Between each two disks of a hard drive's spindle a ring holds them apart and passes on the clamping force. The disks have a 20 mm bore, and their facing sides must stand 2.0 mm apart. The hub inside them is 19.96 mm across, and its flange, which carries the lowest disk, 23.6 mm. A clamp presses on the top disk between radius 10.4 and 12, with at least 430 N. Heads come in to radius 13.8 from the spindle axis. The stack turns at 10,500 rpm in clean, sealed air, and 4,000,000 rings are needed a year.

The ring sets the heads' room, so its thickness and parallelism matter most. It is 2.0 mm thick, turned from stainless 303, which machines freely and needs no coating that could shed particles. Both faces are then ground. On sharp edges grinding would leave burrs that could shed particles, scratch the disks or tilt them. So each of the ring's four edges has a 0.1 mm chamfer, which is turned deeper by what grinding takes off its face, and the ground rings are deburred and washed.

The outside is 23.6 mm, the same as the hub's flange, so the force runs straight down through the stack and the disks are hardly bent. That leaves 2 mm to the heads at their innermost place.

The bore is 20.04 mm. Its 0.08 mm of play on the hub lets the ring drop on without jamming.

Between its chamfers the bearing face is π/4 × (23.4² − 20.24²) = 108 mm². At 430 N the pressure is 4.0 MPa, which is low for both steel and glass.

The part in OpenSCAD (millimetres):

```openscad
// Spacer.

$fn = 96;

DISK_T = 0.8;
DISK_PITCH = 2.8;
SPACER_D = 23.6;
SPACER_BORE = 20.04;
SPACER_T = DISK_PITCH - DISK_T;
SPACER_CHAMFER = 0.1;  // as left after grinding; keeps burrs off the disks

module spacer() {
    ri = SPACER_BORE / 2;
    ro = SPACER_D / 2;
    c = SPACER_CHAMFER;

    rotate_extrude()
        polygon([
            [ri + c, 0],
            [ro - c, 0],
            [ro, c],
            [ro, SPACER_T - c],
            [ro - c, SPACER_T],
            [ri + c, SPACER_T],
            [ri, SPACER_T - c],
            [ri, c]
        ]);
}

spacer();
```
